This bracket joins the rear end of a roll shaft to the lower tube of the frame that the shaft turns.

- Datum: the shaft's axis and its rear end face.
- Shaft: 35 mm across, with four M4 threads on a 26.5 mm circle and a 3 mm dowel on the same circle, on the side toward the tube.
- Tube: 18 mm, running crosswise, its centre 62 mm below the axis and 10 mm behind the end face.
- The tube is held by two caps, each 10 mm wide, with two M4 screws 15 mm above and below the tube's centre.
- A fixed bar stands 3 mm in front of the end face; the bracket must swing past it by 33° each way. Level with the axis, screw heads stand 3 mm proud of the bar at 41.5 mm to each side, and 4 mm proud at 72.5 mm.
- Load: 170 N fore and aft at the tube; 4.5 N m about the shaft.
- 10 a year, used outdoors.

Only 13 mm lies between the fixed bar and the tube's centre, so the bracket is a flat piece 11.5 mm thick, milled from 6061. It clears the bar by 1 mm, and at full swing its edge stays 12 mm from the nearest screw head.

A pilot recess, 35.05 mm wide and 2 mm deep, centres it on the shaft, and the dowel, in a 3.2 mm hole, sets its angle to about half a degree either way. The four screw heads are sunk in 8 mm counterbores, with 5 mm of metal under each.

Below the shaft the bracket splits into two legs, each 10 mm wide to match a cap and 30 mm apart between centres. A half-round saddle crosses both and stops 0.5 mm short of the tube's middle, so the caps can pinch. At the root of the slot the load gives 170 N × 38 mm over 441 mm³, or 15 MPa, so the slot costs no needed strength. Its corners have a 5.5 mm radius for the cutter.

CAD program (CadQuery, mm):

```python
"""Rear bracket. The shaft's axis is Z, pointing to the rear; z = 0 is the plane of the tube's centre, 10 mm behind the shaft's end face, and X points down to the tube."""

import cadquery as cq

CLEAR = {2.5: 2.9, 3: 3.4, 4: 4.5, 5: 5.5}  # ISO 273 clearance holes
JOURNAL = 35
PILOT_DEPTH = 2
SHAFT_PCR = 13.25
TUBE_D = 18
FRAME_Z = 62
CLAMP_W = 10
CLAMP_HALF = 19
CLAMP_SCREW = 15
CLAMP_GAP = 0.5
SADDLE = 12
BRACKET_R = 20
REAR_SPREAD = 15
BRACKET_SEAT = -5


def corners(size, at=(0, 0)):
    return [(at[0] + a * size[0] / 2, at[1] + b * size[1] / 2) for a in (-1, 1) for b in (-1, 1)]


SHAFT_DOWEL = [(SHAFT_PCR, 0)]

spread = REAR_SPREAD

tip, gap = FRAME_Z + CLAMP_HALF, 2 * spread - CLAMP_W
crotch = 24
underside = cq.Workplane("XY", origin=(0, 0, -SADDLE))

bracket = (
    underside
    .moveTo(0, -BRACKET_R)
    .lineTo(tip, -BRACKET_R)
    .lineTo(tip, BRACKET_R)
    .lineTo(0, BRACKET_R)
    .threePointArc((-BRACKET_R, 0), (0, -BRACKET_R))
    .close()
    .extrude(SADDLE - CLAMP_GAP)
)

# The gap between the arms; its inside corners are rounded for the mill
fork = (
    cq.Workplane("XY", origin=(crotch, 0, -SADDLE))
    .box(tip, gap, SADDLE, centered=(False, True, False))
    .edges("|Z and <X")
    .fillet(5.5)
)
bracket = bracket.cut(fork)

# Tube groove and clamp screws
tube = (
    cq.Workplane("XZ", origin=(FRAME_Z, 0, 0))
    .circle(TUBE_D / 2)
    .extrude((3 * spread + CLAMP_W) / 2, both=True)
)
clamp_screws = (
    cq.Workplane("XY", origin=(0, 0, -SADDLE))
    .pushPoints(corners((2 * CLAMP_SCREW, 2 * spread), (FRAME_Z, 0)))
    .circle(4 / 2)
    .extrude(SADDLE)
)
bracket = bracket.cut(tube).cut(clamp_screws)

# Pilot recess, screw holes and dowel hole for a drive shaft's end, from the underside
bracket = (
    bracket
    .copyWorkplane(cq.Workplane("XY", origin=(0, 0, -SADDLE)))
    .circle((JOURNAL + 0.05) / 2)
    .cutBlind(PILOT_DEPTH)
    .polarArray(SHAFT_PCR, 45, 360, 4)
    .circle(CLEAR[4] / 2)
    .cutBlind(SADDLE)
    .pushPoints(SHAFT_DOWEL)
    .circle(3.2 / 2)
    .cutBlind(PILOT_DEPTH + 3.5)
)

# Seats for the shaft screws' heads
bracket = (
    bracket
    .copyWorkplane(cq.Workplane("XY", origin=(0, 0, BRACKET_SEAT)))
    .polarArray(SHAFT_PCR, 45, 360, 4)
    .circle(8 / 2)
    .cutBlind(-BRACKET_SEAT)
)

result = bracket
```
